Drone arms are folded by hand for transport, often wet and never oiled. Each hinge turns on a steel pin, and two of these parts, one from each side, keep the aluminium tongue off the pin and off the fork.

- Pin: 5 mm, stainless, fixed in the fork.
- Tongue: 9 mm thick, bored 7.0 mm right through, rounded to 5.5 mm radius about the pin. A notch across its full thickness has its flat 4.5 mm from the pin's centre; the detent's plunger, 8 mm across and centred on the tongue's thickness, seats there when the arm is folded.
- Fork: 10.1 mm between its faces.
- A spring detent pushes the tongue against the pin with 200 N while the arm swings through 106 degrees. Flight loads bypass the hinge.
- Eight for each aircraft, 800 a year.

Unoiled, wet and slow: acetal runs dry on stainless and hardly swells in water. Each bush takes 100 N. Over the 5 mm pin and 4.5 mm of length that is 4.4 MPa, which is modest for this plastic.

The body is 7.04 mm, a light press in the 7.0 mm bore, with a tapered end to start it. It reaches 4 mm in, so two bushes leave 1 mm between them and never meet before their flanges seat. The bore is 5.1 mm, which keeps it free on the pin after pressing.

A flange 10 mm across and 0.5 thick keeps metal from metal at the fork. Two flanges and the tongue make 10.0 mm, so 0.1 mm of end play remains. The flange stays inside the tongue's 11 mm rounded end, except at the notch, where it stands 0.5 mm proud of the flat. The 8 mm plunger still clears it, as the two flanges are 9 mm apart.

At 800 a year they are turned, drilled and parted off rod, without a mould.

The part in CadQuery (millimetres):

```python
"""Hinge bush."""

import cadquery as cq

PIN_D = 5
BUSH_D, BUSH_L, BUSH_FLANGE = 7, 4, (10, 0.5)


def turned(profile):
    """Revolves (diameter, station) points about z."""
    return (
        cq.Workplane("XZ")
        .polyline([(d / 2, s) for d, s in profile])
        .close()
        .revolve(360, (0, 0), (0, 1))
    )


def bored(outside, d):
    """Closes an outer profile with a plain bore."""
    return [*outside, (d, outside[-1][1]), (d, outside[0][1])]


HINGE_BUSH = [(BUSH_D - 0.5, -BUSH_L), (BUSH_D + 0.04, -BUSH_L + 0.3), (BUSH_D + 0.04, 0), (BUSH_FLANGE[0], 0), BUSH_FLANGE]

result = turned(bored(HINGE_BUSH, PIN_D + 0.1))
```
